This is the first segment of a powered finger, between knuckle and middle joint. Datum: the knuckle axis; z runs along the straight finger, x toward the palm side.

- Both joints, at z = 0 and z = 31 mm, are tongues 8.3 mm wide over their bushes, on 2 mm pins that must not turn in this part.
- A drive pushes on a third 2 mm pin at x = -5.6, z = -4.2 mm, through a pair of links 8.2 mm wide overall.
- Load there: 218 N in use, up to 590 N if someone forces the finger open. The knuckle's pin then carries up to 1,000 N.
- A coupling link 2.5 mm thick passes inside, from in front of the knuckle to behind the middle joint. The end segment's eye, 2.3 mm in radius and 4.7 mm from the middle joint's axis, swings behind that joint.
- Two springs need a rest for their legs at the finger's back.
- Overall width 13 mm at most, as a cover goes over it.
- Two per hand, 600 a year.

Three parallel pins and a link running through the middle call for two cheeks tied at the back. The channel is milled from 7075 plate in one piece, so each pair of holes is reamed in line; screwed cheeks would have to be aligned.

The gap is 8.4 mm, 0.1 mm more than the tongues. Cheeks of 1.8 mm bring the width to 12 mm. The knuckle's holes are loaded most: at 1,000 N each carries 500 / (2 x 1.5) = 167 MPa, as the chamfer takes 0.3 mm of the cheek; that is far below the alloy's yield. The crank is part of the cheeks, so no joint lies between drive and finger.

The web at the back is 1.2 mm thick and gives the spring legs their rest. It ends at z = 18.5 mm, 12.5 mm short of the middle joint, because the web's inner face is at 4.8 mm: the coupling link bows back past that from about z = 21 mm up, and the end segment's eye swings back to 4.7 + 2.3 = 7.0 mm at the joint. The front is open and hollowed. Chamfers at the hole mouths lead the pressed pins in.

CAD program (OpenSCAD, mm):

```openscad
// Short finger channel.

$fn = 96;

BIG_EYE_R = 2.5;
PRESS_HOLE = 2;
LEAD_IN = 0.3;  // chamfer at the holes' mouths
FORK_W = 12;
FORK_GAP = 8.4;
CRANK = 7;
CRANK_OPEN = -127;  // degrees from the finger's line
WEB_X = -6;
WEB_T = 1.2;
WEB_START = 1;
WEB_SHORT = 12.5;
SHORT = 31;
ARC_STEP = 2;  // degrees per facet of the outline's arcs

// [x, z] at an angle from z toward x.
function polar(radius, angle) = radius * [sin(angle), cos(angle)];

FINGER_CRANK = polar(CRANK, CRANK_OPEN);

// Direction of the string from circle a to circle b.
function way(a, b) =
    atan2(b[1] - a[1], b[0] - a[0])
    + asin((a[2] - b[2]) / norm([b[0] - a[0], b[1] - a[1]]));

function touch(c, w) = [c[0] + c[2] * sin(w), c[1] - c[2] * cos(w)];

// Turn between two directions: anticlockwise for r > 0, clockwise for r < 0.
function sweep_angle(from, to, r) =
    let (t = (to - from) % 360)
    r > 0 ? (t < 0 ? t + 360 : t) : (t > 0 ? t - 360 : t);

// The face inside a string drawn anticlockwise round circles [x, y, r]; r < 0 is a hollow corner.
module outline(circles) {
    n = len(circles);
    polygon([
        for (k = [0 : n - 1])
            let (
                c = circles[k],
                start = way(circles[(k + n - 1) % n], c),
                sweep = sweep_angle(start, way(c, circles[(k + 1) % n]), c[2]),
                steps = max(1, ceil(abs(sweep) / ARC_STEP))
            )
            for (i = [0 : steps]) touch(c, start + sweep * i / steps)
    ]);
}

// Both mouths of the holes along y at these [x, z].
module lead_ins(d, width, centres) {
    for (c = centres, side = [-1, 1])
        translate([c[0], side * width / 2, c[1]])
            rotate([-90 * side, 0, 0])
                translate([0, 0, -2 * LEAD_IN])
                    cylinder(h = 3 * LEAD_IN, r1 = d / 2 - LEAD_IN, r2 = d / 2 + 2 * LEAD_IN);
}

module channel(length) {
    holes = [[0, 0], [0, length], FINGER_CRANK];

    difference() {
        rotate([90, 0, 0])
            linear_extrude(height = FORK_W, center = true)
                difference() {
                    outline([
                        [FINGER_CRANK[0], FINGER_CRANK[1], BIG_EYE_R],
                        [0, 0, 4.4],
                        [23, length * 0.45, -20],
                        [0, length, 4.8],
                        [WEB_X + 6, length - 6, 6],
                        [WEB_X - 3, 0.6, -3]
                    ]);
                    for (c = holes)
                        translate(c) circle(d = PRESS_HOLE);
                }

        // the gap between the cheeks, leaving the web
        rotate([90, 0, 0])
            linear_extrude(height = FORK_GAP, center = true)
                difference() {
                    square([30, 3 * length], center = true);
                    translate([WEB_X - 1, WEB_START])
                        square([WEB_T + 1, length - WEB_SHORT - WEB_START]);
                }

        lead_ins(PRESS_HOLE, FORK_W, holes);
    }
}

channel(SHORT);
```
